A hand-moved stage runs on two profile rails, and each rail end needs an end stop. That makes four for each machine and 240 a year. The rail is 33 mm wide and 9 high and lies on a flat base, which is the datum for heights. Two M3 threads, 9 mm deep, wait in the base 5 mm beyond the rail's end, 9 mm to either side of its centre line. At the front they lie 5 mm from the base's edge, which has a chamfer of 0.8 mm. At two of the ends a soft buffer strip, 30 long, 6 deep and 2.5 high, is glued on above the rail, to meet the ball block that slides there. Reckon with a careless push of 50 N along the rail. The air is clean and dry, and hands come near.

The buffer needs a face above the rail. A block 12 mm high stands 3 mm over the 9 mm rail. The chamfer round its top leaves 2.7 mm of that flat, enough for the 2.5 mm strip, which is glued on right under the chamfer and clears the rail by 0.2 mm. Its width of 33 mm matches the rail.

Along the rail it is 10 mm, with the screws in the middle. At the front the base's chamfer leaves it 5 - 0.8 = 4.2 mm to stand on outside the screws. A push of 50 N at about 10.45 mm height, the middle of the strip, tips it over that edge: 50 x 10.45 / 4.2 = 124 N, or 62 N for each M3 screw, which is little.

The screw heads are sunk 3.4 mm, so nothing stands up. M3 x 16 screws then reach 7.4 mm into the base.

It is milled from stainless bar, which needs no coating. The upright corners are rounded by 1 mm for the hands. Milling would leave the edges round the top sharp, where hands can touch them, so they have a chamfer of 0.3 mm. All four are alike, with or without a buffer.

The part in build123d (millimetres):

```python
"""Rail stop."""

import itertools
from functools import cache
from build123d import *

UP = (0, 0, 1)
HERE = Location()
CUT = Mode.SUBTRACT


def pm(half, about=0):
    return (about - half, about + half)


def grid(xs, ys, zs):
    return list(itertools.product(*(v if isinstance(v, (tuple, list, range)) else (v,) for v in (xs, ys, zs))))


def facing(at, way, x_dir=None):
    return Plane(origin=at, x_dir=x_dir, z_dir=way).location


METRIC = {2: (0.4, 2.4, 3.8, 4.3, 1.5), 3: (0.5, 3.4, 5.5, 6.2, 2.5), 4: (0.7, 4.5, 7, 8, 3), 5: (0.8, 5.5, 8.5, 9.5, 4),
          6: (1, 6.6, 10, 11, 5), 8: (1.25, 9, 13, 14.5, 6), 10: (1.5, 11, 16, 18, 8), 12: (1.75, 13.5, 18, 20, 10)}
HEAD_SINK = 0.4  # a cap head lies this far under the face
RAIL_W = 33
STOP_T, STOP_H, STOP_SCREWS = 10, 12, pm(9)


def prism(axis, outline, span, mode=Mode.ADD, on=HERE):
    """Extrudes an outline along an axis. Corners are (y, z), (x, z) or (x, y); a third number rounds the corner."""
    plane = {"X": Plane.YZ.offset(min(span)), "Y": Plane.XZ.offset(-max(span)), "Z": Plane.XY.offset(min(span))}[axis]
    plane = Plane(on * plane.location)
    with BuildSketch(plane) as sketch:
        Polygon(*[corner[:2] for corner in outline], align=None)
        for u, v, r in (corner for corner in outline if corner[2:] and corner[2]):
            fillet(sketch.vertices().sort_by_distance((u, v, 0))[0], r)
    extrude(sketch.sketch, max(span) - min(span), dir=plane.z_dir, mode=mode)


def oblong(us, vs, r=0):
    return [(us[0], vs[0], r), (us[1], vs[0], r), (us[1], vs[1], r), (us[0], vs[1], r)]


def block(xs, ys, zs, r=0, mode=Mode.ADD, on=HERE):
    prism("Z", oblong(xs, ys, r), zs, mode, on)


def drill(mouths, out, d, depth, on=HERE):
    with Locations([on * facing(mouth, out) for mouth in mouths]):
        Cylinder(d / 2, depth, align=(Align.CENTER, Align.CENTER, Align.MAX), mode=CUT)


def clear(mouths, out, m, depth, on=HERE):
    drill(mouths, out, METRIC[m][1], depth, on)


def counterbore(mouths, out, m, depth, sink=None, on=HERE):
    clear(mouths, out, m, depth, on)
    drill(mouths, out, METRIC[m][3], sink or m + HEAD_SINK, on)


@cache
def make_rail_stop():
    with BuildPart() as part:
        block(pm(RAIL_W / 2), pm(STOP_T / 2), (0, STOP_H), 1)
        chamfer(part.edges().group_by(Axis.Z)[-1], 0.3)  # hands can touch the edges round the top
        counterbore(grid(STOP_SCREWS, 0, STOP_H), UP, 3, STOP_H)
    return part.part


result = make_rail_stop()
```
